- The seat by which a welded frame of 80 x 80 x 8 mm tube is bolted to the bracket that turns it. One goes on the middle of each end tube, on its flat wall away from the fixture.
- Datum: the middle of that tube's length and width.
- The bracket's shelf is 200 mm wide and lies on it over a 3 mm plate. Four M12 screws stand on 160 x 40 mm and reach 16 mm past that plate; two 10 mm dowels, 50 mm apart on the centreline, reach 15 mm past it.
- When the brake slams on, 7.5 kN m about the frame's axis passes through one such joint and tries to lift one pair of screws, 160 mm from the other.
- The frame's two seats must be level with each other after welding.
- 240 a year; the shop is dusty and hot near the arc.

The tube's wall is only 8 mm, too thin for an M12 thread and not flat after welding. A pad on top gives both depth and a face to cut.

In a brake stop each screw of the lifted pair is pulled with 7500 / 0.16 / 2 = 23 kN. At 17 mm thick the pad gives the screws 16 mm of thread, about one and a third diameters, and it holds the dowels over their full 15 mm. They never touch the tube.

It is 200 x 80 mm: as wide as the shelf, and as wide as the tube, so it can be sawn from 80 mm flat bar with no other cut to its outline. S235 is enough, and it welds to the tube without preheating.

The face is milled once the frame is welded, both pads in one setting, since weld heat would spoil anything cut before. The four M12 holes are tapped and the two 10 mm dowel holes reamed in that same state. The M12 drill and tap must run on through the tube's 8 mm wall: stopped at the pad's underside, a tap with a lead of two threads, 3.5 mm, would leave only 13.5 mm of full thread, and the screws, which reach 16 mm, would jam before they clamp.

The model, in build123d:

```python
"""Frame pad."""

from typing import NamedTuple
from build123d import *

PITCH = {3: 0.5, 4: 0.7, 5: 0.8, 6: 1, 8: 1.25, 10: 1.5, 12: 1.75, 16: 2, 24: 3}
FINE = 1  # pitch of fine threads
CLEARANCE = {3: 3.4, 4: 4.5, 5: 5.5, 6: 6.6, 8: 9, 10: 11, 12: 13.5, 16: 17.5}
COUNTERBORE = {6: 11, 8: 15, 10: 18, 12: 20, 16: 26}
SUNK = 0.5  # a sunk head lies this far under the face
LEAD = 0.5  # lead-in chamfer of bores
UP = (Align.CENTER, Align.CENTER, Align.MIN)


class Holes(NamedTuple):
    """Like holes along z, from z = face to z = to. kind: drill, tap, ream or sunk (for a cap screw's head). A covered hole is reamed through another piece, so it has no lead-in; a broken one has its mouth chamfered for the hand."""
    kind: str
    places: list
    size: float
    face: float
    to: float = 0
    blind: bool = False
    fine: bool = False
    covered: bool = False
    broken: bool = False

    @property
    def pitch(self):
        return FINE if self.fine else PITCH[self.size]

    @property
    def way(self):
        return 1 if self.to > self.face else -1

    @property
    def depth(self):
        return abs(self.to - self.face)


def row(count, pitch):
    return [(k - (count - 1) / 2) * pitch for k in range(count)]


def grid(xs, ys, centre=(0, 0)):
    return [(centre[0] + x, centre[1] + y) for x in xs for y in ys]


FRAME_TUBE = 80
BRACKET_W = 200
FRAME_PAD_T = 17
SHELF_BOLTS, SHELF_DOWELS = grid(row(2, 160), row(2, 40)), grid(row(2, 50), [0])
FRAME_PAD_HOLES = [Holes("tap", SHELF_BOLTS, 12, FRAME_PAD_T), Holes("ream", SHELF_DOWELS, 10, FRAME_PAD_T)]


def bore(places, d, face, to):
    with Locations(*[(x, y, min(face, to)) for x, y in places]):
        Cylinder(d / 2, abs(to - face), align=UP, mode=Mode.SUBTRACT)


def lead_in(places, d, face, way=-1):
    with Locations(*[Pos(x, y, face) * Rot(0 if way > 0 else 180, 0, 0) for x, y in places]):
        Cone(d / 2 + LEAD, d / 2, LEAD, align=UP, mode=Mode.SUBTRACT)


def drill(*table):
    for h in table:
        bore(h.places, CLEARANCE[h.size] if h.kind == "sunk" else h.size, h.face, h.to)
        if h.kind == "sunk":
            bore(h.places, COUNTERBORE[h.size], h.face, h.face + h.way * (h.size + SUNK))
        if h.kind == "tap" and h.blind:
            bore(h.places, h.size - h.pitch, h.to, h.to + h.way * 2 * h.pitch)
        if h.broken or h.kind == "ream" and not h.covered:
            lead_in(h.places, COUNTERBORE[h.size] if h.kind == "sunk" else h.size, h.face, h.way)


t = FRAME_PAD_T
holes = FRAME_PAD_HOLES

with BuildPart() as pad:
    Box(BRACKET_W, FRAME_TUBE, t, align=UP)
    drill(*holes)

result = pad.part
```
